- Stiff middle of a floor robot's brush roller. Soft TPE vanes are moulded round it afterwards; their tube is 20.4 mm in outside diameter and needs at least 1 mm of wall.
- Length 149.5 mm between the drive and the far bearing. Datum: the driven end's face.
- Drive: a hexagonal nylon shaft that reaches 7.5 mm in. It is 6.6 mm across flats at its root and 6.4 mm at its tip.
- Far end: a plug with a tapered spigot, 14.06 mm in diameter and 6 mm long, is pressed in.
- To remove the roller, the owner first tilts its far end down by about 7.5 degrees while the shaft is still engaged.
- 1200 rpm; 0.05 N m running, 0.14 N m jammed.
- Made 200,000 times a year.

A solid bar of this size would cool slowly and bend, so the core is a moulded tube, closed at the driven end. ABS is stiff enough, and TPE grades that bond to it are common, so the vanes need no glue.

The bore is 139 mm deep, and its core pin must draw. I taper both inside and outside by 0.6 degrees, which keeps the wall at 2 mm along the bore. The outside runs from 18 mm at the open end to 14.9 mm at the driven end. The open bore is 14 mm, and the plug presses into it.

The driven end has a hexagonal socket, 8.5 mm deep, with 2 mm of material behind it. It is 6.5 mm across flats at its bottom and flares by 6 degrees a side, to 8.3 mm at the mouth. The shaft's tip drives near the bottom, and the flare gives the roller room to tilt: 7.7 degrees at full depth, and more as it draws out. A parallel socket would hold it straight.

The model, in CadQuery:

```python
"""Roller core. The driven end's face lies at z = -6.5, and the core runs from there toward -z."""

import math

import cadquery as cq

DEEP_DRAFT = 0.6
TRAY_HALF = 82
CORE_D = 18
DRIVE_HEX = 6.6

CORE_Z = (-6.5, 8 - 2 * TRAY_HALF)  # the driven end's face, and the open end


def narrowed(r, length, draft=DEEP_DRAFT):
    """The radius that is left after the draft has run over the length."""
    return r - length * math.tan(math.radians(draft))


bore_end = CORE_Z[0] - 10.5

core = (
    cq.Workplane("XZ")
    .polyline(
        [
            (CORE_D / 2, CORE_Z[1]),
            (narrowed(CORE_D / 2, CORE_Z[0] - CORE_Z[1]), CORE_Z[0]),
            (0, CORE_Z[0]),
            (0, bore_end),
            (narrowed((CORE_D - 4) / 2, bore_end - CORE_Z[1]), bore_end),
            ((CORE_D - 4) / 2, CORE_Z[1]),
        ]
    )
    .close()
    .revolve(360, (0, 0, 0), (0, 1, 0))
)

# flared, so that the roller tilts out
hex_depth, hex_draft = 8.5, 6
hex_mouth = DRIVE_HEX - 0.1 + 2 * hex_depth * math.tan(math.radians(hex_draft))  # across flats
drive = (
    cq.Workplane("XY", origin=(0, 0, CORE_Z[0]))
    .polygon(6, hex_mouth / math.cos(math.radians(30)))
    .extrude(-hex_depth, taper=hex_draft)
)

result = core.cut(drive)
```
